In the greased waist gearbox of a palletizing robot, an idler gear turns on a bearing whose inner ring stands still on a 25 mm pin. The part keeps that inner ring from creeping up the pin. From the ring's upper face as datum, the housing's round boss, 30 mm across, lies 12.4 mm above. The gear turns round this gap with a 46 mm bore at up to about 1500 rpm. Spur teeth give no steady thrust, so only stray axial forces arrive. One goes into each robot, 150 a year.

A plain ring between the inner ring and the boss is enough. It is 12.3 mm long, which leaves 0.1 mm at nominal size, so that the inner ring is not squeezed against the boss. An ordinary ±0.2 mm on this length alone can close that gap. The pin, whose shoulder carries the inner ring, is pressed into the housing from below, so its depth sets the true gap: pressing stops when a dial gauge shows that the gear, lifted with its bearing and this ring, has about 0.1 mm left to rise.

The outside is 30 mm, equal to the boss, so the whole end face is supported and 8 mm remains to the turning gear. The 25.2 mm bore drops over the pin without a fit, as the ring has nothing to centre. That gives a 2.4 mm wall, ample for stray thrust.

It is turned from C45 bar, with 0.5 mm chamfers, and blackened.

The part in CadQuery (millimetres):

```python
"""Idler spacer."""

import cadquery as cq

IDLER_REST = 393
IDLER_SEAT = 426
IDLER_BEARING = (25, 52, 20.6)  # 3205

IDLER_SPACER_LENGTH = IDLER_SEAT - IDLER_REST - IDLER_BEARING[2] - 0.1

result = (
    cq.Workplane("XY")
    .circle(30 / 2)
    .circle((IDLER_BEARING[0] + 0.2) / 2)
    .extrude(IDLER_SPACER_LENGTH)
    .faces("<Z or >Z")
    .edges()
    .chamfer(0.5)
)
```
